- Passes a fingertip's press through the top panel of a robot vacuum cleaner to a switch on a board below.
- Datum: the panel's outer face, on the button's axis; depths run down.
- Panel: 2.5 thick, with a hole of 19.7.
- Below it is a round recess of 22, whose floor lies at 4.5. A hole of 4.4 passes through the floor on the axis.
- Switch: its plunger's top is at 7.9. It needs 1.6 N and moves 0.25.
- The button must not fall out when the robot is turned over, and a hard push should end on the floor of the recess.
- Indoors, with dust and skin grease.
- 400,000 a year.

The button has to be captive, find the switch without play and survive a hard thumb. I mould it in polycarbonate, which is tough.

The cap is 19 across, which leaves 0.35 all round in the panel. Its top is dished by 0.5, so a finger finds the middle. A flange of 21.4 is wider than the panel's hole and traps the button from below, with 0.3 of play under the panel.

A stem about 4 thick ends at 5.9 and carries a silicone tip, which rests on the plunger at 7.9. The flange meets the recess floor after 0.6. The switch has closed by 0.25, so something must yield the other 0.35 before the floor takes the load. The board is too stiff for that: it is 1.6 of FR4 on two screws 27 apart, one of the robot's two buttons presses nearly between them, and 0.35 there takes 100 to 200 N. With a hard stem all the way down, a hard thumb would end on that switch, not on the floor. So the tip yields instead: it is 2 thick and 3.5 across, of about 50 Shore A, and gives 0.1 under the switch's 1.6 N and 0.35 at about 6 N. Then the flange lands, and the floor takes the rest.

The cap is hollow underneath, with a skirt of about 1.5 and a top of 2 to 2.5, to limit sink marks. A solid stem would undo this in the middle: 4 thick under a top of 2, it would draw a sink mark into the dish. So the stem is cored from below with a bore of 1.8, up to the underside of the top, which leaves a wall of about 1. A peg on the silicone tip holds in this bore. The gate is on the flange, where the panel hides its mark.

The model, in CadQuery, is of the polycarbonate button alone; the silicone tip is a piece of its own:

```python
"""Button. Its origin is on its axis, level with its rim and the panel's outer face; z runs up, so depths are negative. The stem stands on the switch by a silicone tip, which isn't drawn."""

import cadquery as cq

BUTTON_D = 19
TOP = 80.5
SKIN = 2.5
KEY_PLAY = 0.3
KEY_FLANGE = (21.4, 1.1)
KEY_BOARD_Z = 66
BOARD_T = 1.6
KEY_TIP = 2  # thickness of the silicone tip between stem and switch
KEY_BORE = 1.8  # cores the stem, and holds the tip's peg

r, stem = BUTTON_D / 2, KEY_BOARD_Z + BOARD_T + 5 + KEY_TIP - TOP
flange, top, under = KEY_FLANGE[0] / 2, -SKIN - KEY_PLAY, -SKIN - KEY_PLAY - KEY_FLANGE[1]

button = (
    cq.Workplane("XZ")
    .moveTo(0, -0.5)
    .threePointArc((r / 2, -0.38), (r - 0.6, 0))
    .lineTo(r - 0.05, -0.4)
    .lineTo(r, top)
    .lineTo(flange, top)
    .lineTo(flange, under)
    .lineTo(r - 1.5, under)
    .lineTo(r - 1.6, -SKIN)
    .lineTo(2, -SKIN)
    .lineTo(1.9, stem)
    .lineTo(KEY_BORE / 2, stem)
    .lineTo(KEY_BORE / 2 - 0.05, -SKIN)
    .lineTo(0, -SKIN)
    .close()
    .revolve(360, (0, 0), (0, 1))
)

result = button
```
